An open-topped sheet-steel unit of up to 12.8 kg needs a cross-tie between its two sides, which an electrician will also grab in the middle to lift it. The sides' inner faces are 342.2 mm apart. Each has two 4.1 mm holes, 11 mm below its top edge, 114 and 149 mm in front of the unit's back. The tie must not rise above the sides. At the right, the side bends inward 160 mm in front of the back, and the tie must clear the inside of that bend. It works indoors, and we need 3,000 a year.

Lifting decides the section. With 126 N in the middle of a 342 mm span, the bending moment is 10.8 N·m if I ignore any help from the end joints. A flat strip 53 mm wide in 1.52 mm steel has a section modulus of only 20 mm³ and would see over 500 MPa. Folding the rear edge down into a 15 mm lip raises that to about 96 mm³, with the rounding of the edges taken off, and brings the stress to 112 MPa, which DC01 carries.

The ends fold down into 19 mm tabs that lie inside the sides, with two rivet holes each, 35 mm apart, so the strap also keeps the sides square. A small notch in the right front corner clears the side's bend. It is laser-cut, bent and powder coated. The fingers carry the unit on the front edge and the lip's lower edge, and 1.52 mm sheet left as cut would be sharp there. Both edges are rounded to a 0.5 mm radius on each side after cutting, before the strap is bent and coated.

CAD program (build123d, mm):

```python
"""Top strap. y = 0 is its middle, 131 mm in front of the unit's back, with +Y toward the back; z = 0 is the sides' top edge."""

from build123d import *

GA14 = 1.9
GA16 = 1.52
RIVET_HOLE = 4.1
WIDTH = 346
SIDE_X = WIDTH / 2
STRAP_W = 53
STRAP_TAB = 19
STRAP_LIP = 15  # stiffens the rear edge, so that the unit can be lifted by the strap
STRAP_EDGE = 0.5  # radius where the fingers bear, rounded before bending and coating
STRAP_RIVETS = [(-18, -11), (17, -11)]


def folded(points, t, radius=None):
    """Section of bent sheet about its middle line, with one inner radius or a list of them."""
    radii = radius if isinstance(radius, list) else [radius or t] * (len(points) - 2)
    with BuildSketch(mode=Mode.PRIVATE) as section:
        with BuildLine():
            FilletPolyline(*points, radius=[r + t / 2 for r in radii])
        trace(line_width=t)
    face = section.face()
    return face if face.normal_at().Z > 0 else -face


def patch(x0, y0, x1, y1):
    """Rectangle between two corners."""
    return Face.make_rect(x1 - x0, y1 - y0).moved(Pos((x0 + x1) / 2, (y0 + y1) / 2))


t, end = GA16, SIDE_X - GA14 - GA16 / 2
with BuildPart() as strap:
    with BuildSketch(Plane.XZ.offset(2 * t - STRAP_W / 2)):
        add(folded([(-end, -STRAP_TAB), (-end, -t / 2), (end, -t / 2), (end, -STRAP_TAB)], t))
    extrude(amount=STRAP_W - 2 * t)
    with BuildSketch(Plane.YZ):
        add(folded([(0, -t / 2), ((STRAP_W - t) / 2, -t / 2), ((STRAP_W - t) / 2, -STRAP_LIP)], t))
    extrude(amount=end - 1.5 * t, both=True)
    extrude(patch(end - 5, -STRAP_W / 2, SIDE_X, 2.5 - STRAP_W / 2), -STRAP_TAB, mode=Mode.SUBTRACT)  # clears the step
    long_edges = strap.edges().filter_by(lambda e: e.length > STRAP_W)
    fillet(long_edges.group_by(Axis.Y)[0] + long_edges.group_by(Axis.Z)[0], STRAP_EDGE)  # front edge and lip's lower edge
    with BuildSketch(Plane.YZ), Locations(*STRAP_RIVETS):
        Circle(RIVET_HOLE / 2)
    extrude(amount=SIDE_X, both=True, mode=Mode.SUBTRACT)

result = strap.part
```
